The lower half of a small walking toy's body carries the cells and half of every leg bearing. Heights count from the seam with the upper half, x forward and widths from the centreline. The seam is an oval 100 × 46 mm centred at x −5.5; leg hubs with 8 mm journals lie on it at x 23 and −26, the legs' flat inner faces turn 22.5 and 23.2 mm out, and a 90 N side pull on a hind leg presses a flange 9.4 mm across on its bearing's inner face, shared with the upper half. A gearbox above reaches 3.5 mm below the seam, two 2.2 mm pins come down at x 37.5, 6 mm either side, and three AAA cells (10.5 × 44.5 mm) with contacts and springs need 50 mm of length and a separate cover below. The gearbox's four lugs, 1.5 mm thick, are clamped just under the seam: two on those pins and two at x −44, 13 mm either side. A slide switch, 6.6 mm long and 12.7 mm wide, sits behind the cells at x −41.5 and is worked from below. The floor is 48.5 mm down and dusty; 100,000 are needed a year.

At this volume an ABS injection moulding can combine skin, battery bay and bearings in one piece.

- **Bay:** the cells lie abreast at 10.8 mm pitch in a room 32.2 mm wide. Its roof is 5.5 mm below the seam and 1.2 mm thick, which leaves 0.8 mm under the gearbox.
- **Bearings:** half-bores of 8.15 mm open at the seam, so they need no slide and the hubs are laid in from above. With both halves sharing, the flange presses with 90 N/17 mm² = 5 MPa.
- **Leg seats:** flat half-discs 16 mm across stand 0.2 mm short of the legs and stop them tilting under a sideways load.
- **Closing:** four wells take screws from below. At the front, 2.16 mm holes grip the two pins, so no screw shows on the chest.
- **Skin:** it is 1.5 mm thick and reaches about 18 mm down beside the cover's opening, 30 mm above the floor.

CAD program (CadQuery, mm):

```python
"""Belly shell."""

import math
import cadquery as cq

SHOULDER_X, HIP_X = 23, -26
WALL, THIN, DRAFT, SEAM_DRAFT = 1.5, 1.2, 0.6, 1.5
LIP_IN = 0.8
TORSO_LIP_HIGH = 0.7
PILOT = 1.85
CLEAR = 2.5
BOSS = 4.8
WELL = 4.8
TUBE = 7.2
TORSO_X, TORSO_LONG, TORSO_HALF, TORSO_FULL = -5.5, 50, 23, 2.9
BELLY_DEEP, BELLY_FULL = 19.5, 3.1
FORE_Y = 28.5
HIND_Y = 29.2
HUB_D = 8
SEAT_D, SEAT_Y, SEAT_GAP = 16, 6, 0.2  # flat seats on torso and leg take a sideways load on the paw
BEARINGS = {SHOULDER_X: (17.4, FORE_Y - SEAT_Y - SEAT_GAP), HIP_X: (18.7, HIND_Y - SEAT_Y - SEAT_GAP)}  # inner and outer face of each hub's bearing
CELL_D = 10.3
CELL_PITCH = 10.8
BAY_FROM = -30
BAY_TO = 20
BAY_HALF = 16.1
BAY_TOP = -5.5
CONTACT_THICK = 0.4
TANG_WIDE = 2.6
DOOR_FROM, DOOR_TO, DOOR_Z, DOOR_GAP, DOOR_SCREW_X, DOOR_TAB, TAB_Z = -33, 28, -13, 0.15, 24, 4, -16.1
SWITCH_X = -41.5
SWITCH_Z = -12.4
SWITCH_TRAVEL = 2.2
SWITCH_KNOB = 3
SWITCH_WIDE = 6.6
SWITCH_LONG = 12.7
BAY_SCREW, REAR_SCREW, DOWEL = (5, 17), (-44, 13), (37.5, 6)  # x, y: the door hides the first
BAY_POST_Z = -2.2  # moving links of the legs pass over the two posts at BAY_SCREW
DOWEL_D = 2.2
DOWEL_TIGHT = 0.04
DOWEL_LAND = 2.5
DOWEL_LONG = 8
WAIST = (1.7, 2.6)
KEEPER = (4.4, 0.2)
Y = cq.Vector(0, 1, 0)
Z = cq.Vector(0, 0, 1)


def sin(degrees):
    return math.sin(math.radians(degrees))


def cos(degrees):
    return math.cos(math.radians(degrees))


def tan(degrees):
    return math.tan(math.radians(degrees))


def dome(share, full):
    """1 in the middle, 0 at the rim; full is 2 for an ellipse and more for a fuller curve."""
    return max(1 - abs(share) ** full, 0) ** (1 / full)


def spaced(fine, count, apart=math.dist):
    """That many rows of numbers, evenly spaced along a finely given run of them."""
    run = [0]
    for a, b in zip(fine, fine[1:]):
        run.append(run[-1] + apart(a, b))
    rows, i = [], 1
    for k in range(count):
        s = run[-1] * k / (count - 1)
        while i < len(fine) - 1 and run[i] <= s:
            i += 1
        t = (s - run[i - 1]) / (run[i] - run[i - 1])
        rows.append(tuple(a + (b - a) * t for a, b in zip(fine[i - 1], fine[i])))
    return rows


def closed(points):
    return cq.Wire.assembleEdges([cq.Edge.makeSpline(list(points), periodic=True, parameters=list(range(len(points) + 1)))])


def lofted(rings, wall=0.0):
    """A solid through closed rings of points, each anticlockwise about the way to the next. With wall: that far inside, and out through its first ring."""
    rings = [[cq.Vector(*p) for p in ring] for ring in rings]
    count, last = len(rings[0]), len(rings) - 1

    def outward(j, k):
        along = rings[j][(k + 1) % count] - rings[j][k - 1]
        return along.cross(rings[min(j + 1, last)][k] - rings[max(j - 1, 0)][k]).normalized()

    lines = [[rings[j][k] - outward(j, k) * wall for k in range(count)] for j in range(last + 1)]
    for j in (0, last):
        axis = (rings[j][count // 4] - rings[j][-count // 4]).cross(rings[j][count // 2] - rings[j][0]).normalized()
        level = sum(p.dot(axis) for p in lines[j]) / count if j else rings[0][0].dot(axis) - wall
        lines[j] = [p + axis * (level - p.dot(axis)) for p in lines[j]]
    return cq.Solid.makeLoft([closed(line) for line in lines])


def pillow(height, share, pole, spokes, rings, tip):
    """Rings over the plane z = 0, from the seam, where share(x, y) is 1, up to a small flat over the pole; height(x, y) gives the surface, which leans in by the draft."""
    seam = []
    for k in range(721):
        near, far = 0, 100
        for _ in range(40):
            r = (near + far) / 2
            near, far = (r, far) if share(pole[0] + r * sin(k / 2), pole[1] - r * cos(k / 2)) < 1 else (near, r)
        seam.append((near, k / 2))
    ribs = []
    for reach, angle in spaced(seam, spokes + 1, lambda a, b: math.hypot(a[0] - b[0], a[0] * math.radians(a[1] - b[1])))[:-1]:
        fine = []
        for i in range(161):
            r = reach * (1 - (1 - tip) * (i / 160) ** 3)
            z = height(pole[0] + r * sin(angle), pole[1] - r * cos(angle)) if i else 0
            r -= z * tan(SEAM_DRAFT) * math.exp(-z / 12) * r / reach
            fine.append((pole[0] + r * sin(angle), pole[1] - r * cos(angle), z))
        ribs.append(spaced(fine, rings))
    top = sum(line[-1][2] for line in ribs) / spokes
    return [*list(zip(*ribs))[:-1], [(*line[-1][:2], top) for line in ribs]]


def lip(seam, inset, way, high):
    """A plug inside a seam's ring of points, from just behind the seam to high along the way."""
    seam = [cq.Vector(*p) for p in seam]
    middle = sum(seam, cq.Vector(0, 0, 0)) * (1 / len(seam))
    square = [(b - a).cross(way).normalized() for a, b in zip(seam[-1:] + seam, seam[1:] + seam[:1])]
    outline = closed([p + n * math.copysign(inset, n.dot(middle - p)) - way * 0.3 for p, n in zip(seam, square)])
    return cq.Solid.extrudeLinear(outline, [], way * (high + 0.3))


def pin(at, way, d, length, draft=0.0):
    """A round pin or hole from at, which narrows along the way by its draft."""
    at = cq.Vector(*at)
    if draft:
        solid = cq.Solid.makeCone(d / 2, d / 2 - length * tan(draft), length, at, way)
    else:
        solid = cq.Solid.makeCylinder(d / 2, length, at, way)
    return solid.rotate(at, at + way, 130)


def turned(*corners):
    """A solid of revolution about z through corners (r, z)."""
    return cq.Workplane("XZ").polyline(corners).close().revolve(360, (0, 0, 0), (0, 1, 0)).val()


def pilot(at, d, depth):
    """A cored hole with a lead-in and draft, for a screw."""
    floor = d / 2 - depth * tan(DRAFT)
    return turned((0, 0), (d / 2 + 0.3, 0), (d / 2, 0.3), (floor, depth), (0, depth)).translate(cq.Vector(*at))


def box(xs, ys, zs):
    return cq.Solid.makeBox(*(abs(b - a) for a, b in (xs, ys, zs)), cq.Vector(min(xs), min(ys), min(zs)))


def rib(xs, ys, zs):
    """A block that has these sizes at the first of its two heights, and widens by the draft toward the second."""
    grow = abs(zs[1] - zs[0]) * tan(DRAFT)
    (x0, x1), (y0, y1) = sorted(xs), sorted(ys)
    ends = [[cq.Vector(x, y, z) for x, y in ((x0 - g, y0 - g), (x1 + g, y0 - g), (x1 + g, y1 + g), (x0 - g, y1 + g))] for z, g in zip(zs, (0, grow))]
    sides = [[ends[0][k - 1], ends[0][k], ends[1][k], ends[1][k - 1]] for k in range(4)]
    faces = [cq.Face.makeFromWires(cq.Wire.makePolygon(corners, close=True)) for corners in (*ends, *sides)]
    return cq.Solid.makeSolid(cq.Shell.makeShell(faces))


def torso_share(x, y):
    return abs((x - TORSO_X) / TORSO_LONG) ** TORSO_FULL + abs(y / TORSO_HALF) ** TORSO_FULL


def torso_height(x, y, high, full):
    size = dome((x - TORSO_X) / TORSO_LONG, TORSO_FULL)
    return high * size * dome(y / TORSO_HALF / size, full) if size else 0


POSTS = [(x, side * y, top) for (x, y), top in ((BAY_SCREW, BAY_POST_Z), (REAR_SCREW, -WALL)) for side in (1, -1)]  # each with the height at which the belly's post ends
DOWELS = [(DOWEL[0], side * DOWEL[1]) for side in (1, -1)]
CONTACTS = {"terminal": [(BAY_FROM, CELL_PITCH), (BAY_TO, -CELL_PITCH)], "bridge": [(BAY_FROM, -CELL_PITCH / 2), (BAY_TO, CELL_PITCH / 2)]}


def bearing_blocks():
    """What thickens the shell round the four hubs."""
    below = box((-60, 60), (-40, 40), (-40, 0))
    return [rib((x - 5.5, x + 5.5), (side * inner, side * 30), (2, -30)).intersect(below) for x, (inner, _) in BEARINGS.items() for side in (1, -1)]


def bearing_rings():
    half = box((-60, 60), (-30, 30), (0, -9))
    return [pin((x, side * (inner + 1), 0), Y * side, HUB_D + 2.6, outer - inner - 1.5).intersect(half) for x, (inner, outer) in BEARINGS.items() for side in (1, -1)]


def leg_seats():
    """Half of each flat seat that a leg turns on; the leg hides it."""
    return [pin((x, -30, 0), Y, SEAT_D, 60).intersect(rib((x - 9, x + 9), (0.1 - outer, outer - 0.1), (-9, 0))) for x, (_, outer) in BEARINGS.items()]


def hub_bores():
    return [pin((x, side * (inner - 0.3), 0), Y * side, HUB_D + 0.15, 9) for x, (inner, _) in BEARINGS.items() for side in (1, -1)]


def dowel(d, length):
    """It hangs from the seam, through the gearbox's lug: a straight land between two drafts."""
    land = WALL + DOWEL_LAND
    tip = d / 2 - (length - land) * tan(DRAFT)
    return turned((0, 0), (0, -length), (tip - 0.3, -length), (tip, 0.3 - length), (d / 2, -land), (d / 2, -WALL), (d / 2 + 0.05, 0))


def bay(wall):
    """The room for three cells, or with wall what stands round it."""
    room = rib((BAY_FROM - wall, BAY_TO + wall), (-BAY_HALF - wall, BAY_HALF + wall), (BAY_TOP + wall, -22))
    return cq.Workplane(obj=room).edges("|X and >Z").fillet(CELL_D / 2 + wall).val()


def door_room(grow):
    return rib((DOOR_FROM - grow, DOOR_TO + grow), (-30, 30), (DOOR_Z + max(grow - DOOR_GAP, 0), -24))


def switch_block(grow, z0, z1):
    return rib((SWITCH_X - SWITCH_WIDE / 2 - grow, SWITCH_X + SWITCH_WIDE / 2 + grow), (-SWITCH_LONG / 2 - grow, SWITCH_LONG / 2 + grow), (z0, z1))


def knob_slot(grow, high):
    half = SWITCH_KNOB / 2 + grow
    return box((-half, half), (-half - SWITCH_TRAVEL / 2, half + SWITCH_TRAVEL / 2), (0, high))


def tab_slot():
    return rib((DOOR_FROM - 3, DOOR_FROM), (-DOOR_TAB - 0.2, DOOR_TAB + 0.2), (TAB_Z - 0.1, DOOR_Z + WALL + 1))


def make_belly_shell():  # the underside
    rings = [[(x, -y, -z) for x, y, z in ring] for ring in pillow(lambda x, y: torso_height(x, y, BELLY_DEEP, BELLY_FULL), torso_share, (TORSO_X, 0), 56, 16, 0.05)]

    shell = lofted(rings).fuse(*leg_seats()).clean()
    plug = lip(rings[0], LIP_IN, Z, TORSO_LIP_HIGH).cut(*[pin((x, -30, 0), Y, HUB_D + 2.8, 60) for x in BEARINGS])
    shell = shell.fuse(plug, *bearing_rings()).clean()

    room = lofted(rings, WALL)
    room = room.cut(door_room(DOOR_GAP + WALL), bay(THIN), switch_block(THIN, SWITCH_Z + 3, -22)).clean()
    room = room.cut(*bearing_blocks()).clean()
    room = room.cut(*[pin(at, -Z, TUBE, 20, -DRAFT) for at in POSTS]).clean()
    room = room.cut(*[pin((x, y, -WALL), -Z, BOSS - 0.2, 20, -DRAFT) for x, y in DOWELS]).clean()
    room = room.cut(
        pin((DOOR_SCREW_X - 0.4, 0, -5), -Z, BOSS + 0.8, 8, -DRAFT),
        *[rib((x - 2, x + 2), (y, 2 * y), (top, -20)) for x, y, top in POSTS[:2]],
    ).clean()
    shell = shell.cut(*room.Solids()).clean()

    shell = shell.cut(door_room(DOOR_GAP), bay(0), switch_block(0, SWITCH_Z - THIN, -22), tab_slot()).clean()
    shell = shell.fuse(*[rib((BAY_FROM + 8, BAY_TO - 8), (y - 0.5, y + 0.5), (BAY_TOP - 2.4, BAY_TOP + 0.1)) for y in (-CELL_PITCH / 2, CELL_PITCH / 2)]).clean()
    shell = shell.cut(*[
        box((x - math.copysign(0.02, x), x - math.copysign(CONTACT_THICK - 0.02, x)), (y - TANG_WIDE / 2 + 0.03, y + TANG_WIDE / 2 - 0.03), (BAY_TOP - 1, BAY_TOP + 2))
        for x, y in CONTACTS["terminal"] + CONTACTS["bridge"]
    ]).clean()
    shell = shell.cut(switch_block(0.05, SWITCH_Z, SWITCH_Z + 4), knob_slot(0.2, 3).translate(cq.Vector(SWITCH_X, 0, SWITCH_Z - 2))).clean()
    shell = shell.cut(
        *[pin((x, y, top - WALL), -Z, WELL, 20, -DRAFT) for x, y, top in POSTS],
        *[pin(at, -Z, CLEAR, 2, -DRAFT) for at in POSTS],
    ).clean()
    shell = shell.cut(
        pin((DOOR_SCREW_X, 0, DOOR_Z), Z, KEEPER[0] + 0.2, WAIST[1] - WALL - 0.5),
        pilot((DOOR_SCREW_X, 0, DOOR_Z + WAIST[1] - WALL - 0.5), PILOT, 6.4),
    ).clean()
    shell = shell.cut(
        *[dowel(DOWEL_D - DOWEL_TIGHT, DOWEL_LONG + 1).translate(cq.Vector(x, y, 0)) for x, y in DOWELS],
        *[pin((x, y, -WALL), -Z, DOWEL_D + 0.5, 0.4, 45) for x, y in DOWELS],
        *hub_bores(),
    ).clean()
    return cq.Workplane(obj=shell)


result = make_belly_shell()
```
